Two of these join the sides of a swivelling wheel fork, above and below, and turn on its pivot. Datum: the pivot's axis.

- Pivot: fixed 2 mm steel pin. The plates must turn on it freely.
- Sides: two upright pieces, 2.5 mm thick, centred 6.5 mm left and right. Each brings a tab 8 mm long front to back and 2.3 high, with a slit for a 2.3 x 7 screw, whose head is 4.4 mm across.
- Wheel: 29 mm across, its axle 21 mm behind the pivot. At the lower plate's height its edge comes to 6.5 mm from the pivot.
- Forces: 17 N sideways on the pin, and 16 N thrust against a 5 mm collar.
- The same piece above and below; 40,000 a year.
- Room to the sides: 15 mm each way.

The wheel limits the depth. Its edge passes 6.5 mm behind the pivot, so the plate reaches 6 mm and keeps 0.5 mm clear. That is the tightest gap here. Made symmetrical, the plate is 12 mm deep and can go in any way round.

The slots are 2.7 x 8.2 mm, 0.2 mm over the tabs both ways, and leave 1.9 mm of wood at each end. The screw heads span the slots' width and bear on the wood beside them. A width of 21.5 mm puts 2.9 mm of wood outside each slot.

Laser-cut basswood plywood, 2.5 mm thick, is enough as a bearing. In a 2.2 mm hole the pin presses with 17 / (2 × 2.5) = 3.4 MPa, against about 25 that the wood bears. The collar's thrust stays below 2 MPa. The swivel turns slowly and seldom, so no bush is added. Corners are rounded to 2 mm for small fingers.

The model, in CadQuery:

```python
"""Fork plate."""

import cadquery as cq

PLY = 2.5
PLAY = 0.2
MORTISE_W = PLY + PLAY
TAB = 8
RUNNING_HOLE = 2.2
CHEEK_PITCH = 13
FORK_PLATE_W, FORK_PLATE_L, FORK_PLATE_R = 21.5, 12, 2

result = (
    cq.Workplane("XY")
    .rect(FORK_PLATE_W, FORK_PLATE_L)
    .extrude(PLY)
    .edges("|Z")
    .fillet(FORK_PLATE_R)
    .cut(
        cq.Workplane("XY")
        .pushPoints([(-CHEEK_PITCH / 2, 0), (CHEEK_PITCH / 2, 0)])
        .rect(MORTISE_W, TAB + PLAY)
        .extrude(PLY)
    )
    .cut(cq.Workplane("XY").circle(RUNNING_HOLE / 2).extrude(PLY))
)
```
